Under each rear pair of rotors of a spraying drone hangs a hollow stalk with a spinning-disc sprayer. It is split lengthwise through its two axes. Design the half that takes the screws' heads. Datum: the pod's middle, z down, x outward.

- Top: a 23 mm round neck, z 171 to 202, with a groove 20 mm in diameter from 188 to 191. A nut with a 12 degree cone, 30.7 mm at its narrow upper end, is screwed down and must clamp the stalk there at any angle.
- Sprayer motor: axis at x -85, 44.6 mm across, from z 311 to a shoulder at 349, then a 39.7 mm nose to 351. A 50 mm cap is screwed to it from below.
- Valve: 16 x 16 x 30 mm, from (-21, 262), leaning 41 degrees inboard, with side slots 1.8 mm wide at 6 and 22 mm. Its 10.8 mm outlet points down at x -42 and ends inside the stalk, at z 298; an 8 mm hose runs on from it, down through the wall.
- The other half has pilot holes for 2.9 x 13 tapping screws at (-20, 221), (-56, 338) and (-73, 278).
- An 8 mm hose and leads run inside. Pesticide, rotor wash.
- 60,000 a year.

With the stalk split along its axes, hose, valve and motor are laid in and the halves simply close on them. Each half is an open shell that moulds easily in PA6-GF30, with 2.5 mm walls and 3.5 in the neck.

The neck is 30 mm outside, with a matching cone. Its edge is cut back 0.4 mm from the seam, so a slit remains between the halves and the nut can squeeze them onto the neck. A rib in the groove keeps the stalk from dropping off while the nut is slack, and takes the nut's downward push when it is tight.

Below, the limb widens to about 42 mm and leans 41 degrees to reach the motor's axis. A 2 mm ledge with a 40 mm opening lies between the motor's shoulder and the cap, so the cap's screws clamp both to the stalk. Two thin ribs enter the valve's slots and locate it without screws.

The screws sit in bosses outside the shell, clear of hose and leads.

CAD program (CadQuery, mm):

```python
"""Stalk half A. Side 1 takes the screws' heads, side -1 their threads."""

from math import radians, tan
import cadquery as cq

DRAFT = 1.5
WALL = 2.5  # below the neck
NUT_END = 202
NECK_Z, NECK_D, NECK_BORE, KNEE_Z = 171, 30, 23, 233
CONE_Z, CONE_END, NECK_TAPER, NECK_SLIT = 176, 182, 12, 0.8
LIMB_ANGLE, LIMB_LENGTH, LIMB_D = 41, 88, 42
ATOMIZER_X, ATOMIZER_D, ATOMIZER_Z, ATOMIZER_FACE = -85, 50, 286, 351
ATOMIZER_MOUTH = 40
FEED_X = -42
STALK_SCREWS = [(-20, 221), (-56, 338), (-73, 278)]


def slope(degrees):
    return tan(radians(degrees))


def outline(corners):
    """A closed outline through corners (x, y, radius)."""
    sketch = cq.Sketch().polygon([c[:2] for c in corners + corners[:1]])
    for x, y, r in [c for c in corners if len(c) > 2]:
        sketch = sketch.reset().vertices(cq.selectors.NearestToPointSelector((x, y, 0))).fillet(r)
    return sketch.reset()


def revolved(profile):
    """A profile (r, z, radius) revolved about z."""
    return cq.Workplane("XZ").placeSketch(outline(profile)).revolve(360, (0, 0, 0), (0, 1, 0))


def ring(inside, outside, z0, z1, x=0):
    return cq.Workplane("XY", origin=(x, 0, z0)).circle(outside / 2).circle(inside / 2).extrude(z1 - z0)


def block(x0, x1, y0, y1, z0, z1):
    return cq.Workplane("XY").box(x1 - x0, y1 - y0, z1 - z0, centered=False).translate((x0, y0, z0))


def on_limb(part):
    return part.rotate((0, 0, 0), (0, 1, 0), -LIMB_ANGLE).translate((0, 0, KNEE_Z))


VALVE_X, VALVE_Z, VALVE_RIBS = 3, 36, (6, 22)  # ribs of both halves stand in its slots
NECK_GROOVE = (20, 188, 191)  # a rib of the stalk lies in it


def neck_cone(z):
    return NECK_D / 2 + (z - CONE_Z) * slope(NECK_TAPER), z


def stalk_skin(wall=0):
    r, limb, body = (NECK_BORE if wall else NECK_D) / 2, LIMB_D / 2 - wall, ATOMIZER_D / 2 - wall
    knee = NECK_D / 2 + 1 - wall
    skin = cq.Workplane("XY", origin=(0, 0, NECK_Z - wall)).circle(r).extrude(KNEE_Z - NECK_Z + wall)
    if not wall:
        skin = skin.union(revolved([
            (0, CONE_Z - 1),
            neck_cone(CONE_Z - 1),
            neck_cone(CONE_END),
            (r - 0.5, CONE_END + 2.5),
            (0, CONE_END + 2.5),
        ]))
    skin = skin.union(on_limb(revolved([
        (0, -knee),
        (knee - 0.8, -knee, knee - 1),
        (limb + 1, LIMB_LENGTH + limb, limb - 1),
        (0, LIMB_LENGTH + limb),
    ])))
    atomizer = revolved([
        (0, ATOMIZER_Z + wall - 1.5),
        (2.5, ATOMIZER_Z + wall - 1.5),
        (body, ATOMIZER_Z + wall + 2, 12 - wall),
        (body, ATOMIZER_FACE + wall),
        (0, ATOMIZER_FACE + wall),
    ])
    return skin.union(atomizer.translate((ATOMIZER_X, 0, 0)))


# sketched in z and x, height toward +y
screws = cq.Workplane("ZX").pushPoints([(z, x) for x, z in STALK_SCREWS])

half = stalk_skin().union(screws.circle(9.5 / 2).extrude(5, taper=DRAFT))
for corners in (
    [(-12, 214), (-24, 219, 2), (-24, 245), (-12, 245)],
    [(-82, 290), (-76, 276, 2), (-60, 276), (-60, 290)],
):
    half = half.union(cq.Workplane("XZ").placeSketch(outline(corners)).extrude(-WALL, taper=2))

half = (
    half.cut(stalk_skin(WALL))
    .union(ring(NECK_GROOVE[0] + 0.2, NECK_D - 2, NECK_GROOVE[1] + 0.1, NECK_GROOVE[2] - 0.1))
    .union(ring(ATOMIZER_MOUTH, ATOMIZER_D - 2, ATOMIZER_FACE - 2, ATOMIZER_FACE, ATOMIZER_X))  # between motor and feed cap
    .cut(block(-130, 40, -40, 0, 150, 380))
    .cut(block(-20, 20, 0, NECK_SLIT / 2, NECK_Z - 1, NUT_END + 6))
)

rib_limit = stalk_skin(1)
rib_growth = 2 * (22 - 6) * slope(1)
for z in VALVE_RIBS:
    rib = (
        cq.Workplane("ZX", origin=(VALVE_X, 6, VALVE_Z + z))
        .rect(1.6, 10)
        .workplane(offset=22 - 6)
        .rect(1.6 + rib_growth, 10 + rib_growth)
        .loft(ruled=True)
    )
    half = half.union(on_limb(rib).intersect(rib_limit))

half = half.cut(cq.Workplane("XY", origin=(FEED_X, 0, 296)).circle(11 / 2).extrude(330 - 296))
half = half.cut(screws.circle(3.2 / 2).extrude(9, taper=-0.8))

result = half
```
